What is wanted is the pivot between a cast aluminium crank and a rod in a robot's knee drive, 20,000 a year. With the crank's outer face as datum, the crank has a 6 mm bore 9 mm deep and an M5 thread beyond it; the rod's PTFE-lined bush, 6.02 mm in bore, fills z = 0.2 to 6.2, and a cover leaves about 11 mm above the face. The rod swings to and fro under up to 1164 N, must not come off, and has to be removable from the outer side.

This becomes a shoulder screw. The load acts 3.2 mm above the crank's face: 1164 x 3.2 = 3,700 N·mm. On the 6 mm shoulder that is 3,700 / 21 = 176 MPa. If the thread began at the face, its 4 mm core would see about 590 MPa, so the shoulder goes the full 9 mm into the crank and the M5 thread, 7.5 mm long, only holds it there. The rod's swing and the alternating load could unscrew it, so the thread goes in with medium-strength thread locker, which a key can still undo.

I use 16MnCr5, cold-headed, case-hardened to 58 HRC and ground, because the bush needs a hard, smooth journal; the finish is black. The shoulder is 5.98 mm across and 15.4 mm long, which leaves the rod 0.4 mm of end play.

The head, 9 mm across and 3 mm high, retains the rod and stays under the cover. It has a 3 mm hexagon socket.

CAD program (OpenSCAD, mm):

```openscad
// Crank pin. A shoulder screw, M5; z = 0 is the shoulder's inner end, 9 mm below the crank's outer face.

$fn = 96;
eps = 0.01;

ROD_T = 6;
PIN_D = 6;
PIN_SEAT = 9;
PIN_THREAD = 7.5;
PIN_HEAD = [9, 3];
PIN_L = PIN_SEAT + ROD_T + 0.4;

module pin() {
    difference() {
        union() {
            translate([0, 0, -PIN_THREAD])
                cylinder(h = PIN_THREAD + eps, d = 5);
            cylinder(h = PIN_L + eps, d = PIN_D - 0.02);
            translate([0, 0, PIN_L])
                cylinder(h = PIN_HEAD[1], d = PIN_HEAD[0]);
        }
        translate([0, 0, PIN_L + PIN_HEAD[1] - 2])
            cylinder(h = 2 + eps, d = 2 * 1.5 / cos(30), $fn = 6);
    }
}

pin();
```
